Cover the end of a steel hand lever on a garden implement, so that it is comfortable to pull and easy to see in grass.

- The lever's end is a flat bar, 40 mm wide and 6 mm thick, powder coated, with 44 mm of straight length.
- The two corners at its tip are rounded to 6 mm.
- Each narrow edge has two barbs, 0.8 mm high, with their steps 18 and 30 mm from the tip. They slope toward the tip.
- The user pulls with up to 200 N across the bar, with wet or gloved hands.
- It is pushed on by hand at assembly, without glue, and must not work off.
- Sun, rain and frost.
- 10,000 a year.

A soft sleeve that is smaller than the bar holds itself on. I mould it in red TPE, which stretches over the barbs and closes behind them.

The pocket is 39.2 × 5.2 mm, which is 0.4 mm tight on every side, and 40.5 mm deep, so it covers both pairs of barbs and stays on the straight part. Its closed end is rounded to follow the bar's corners.

The grip is 43 mm long. The side walls go from 3 mm at the mouth to a little over 2 mm at the end, because the outside has 1° of draft; the end wall is 2.5 mm. Such even walls cool evenly. The mould parts at the mouth, so no seam runs under the hand, and the outer edges are rounded. The pocket itself has no draft: the soft part stretches off its core.

The part in CadQuery (millimetres):

```python
"""Grip. Mouth at z = 0; the pocket is a little smaller than the lever, and grips it."""

import cadquery as cq

LEVER_W = 40
LEVER_T = 6
HANDLE_R = 6
GRIP_L, GRIP_WALL, GRIP_SQUEEZE = 43, 2.5, 0.4
DRAFT = 1

w, t, depth = LEVER_W - 2 * GRIP_SQUEEZE, LEVER_T - 2 * GRIP_SQUEEZE, GRIP_L - GRIP_WALL

grip = (
    cq.Workplane("XY")
    .rect(w + 2 * GRIP_WALL + 1, t + 2 * GRIP_WALL + 1)
    .extrude(GRIP_L, taper=DRAFT)
    .faces(">Z").edges("|Y").fillet(HANDLE_R + GRIP_WALL)
    .faces("<Y or >Y").edges("not <Z").fillet(GRIP_WALL + 0.5)
)

pocket = (
    cq.Workplane("XY")
    .box(w, t, depth, centered=(True, True, False))
    .edges("|Y and >Z").fillet(HANDLE_R - GRIP_SQUEEZE)
)

result = grip.cut(pocket)
```
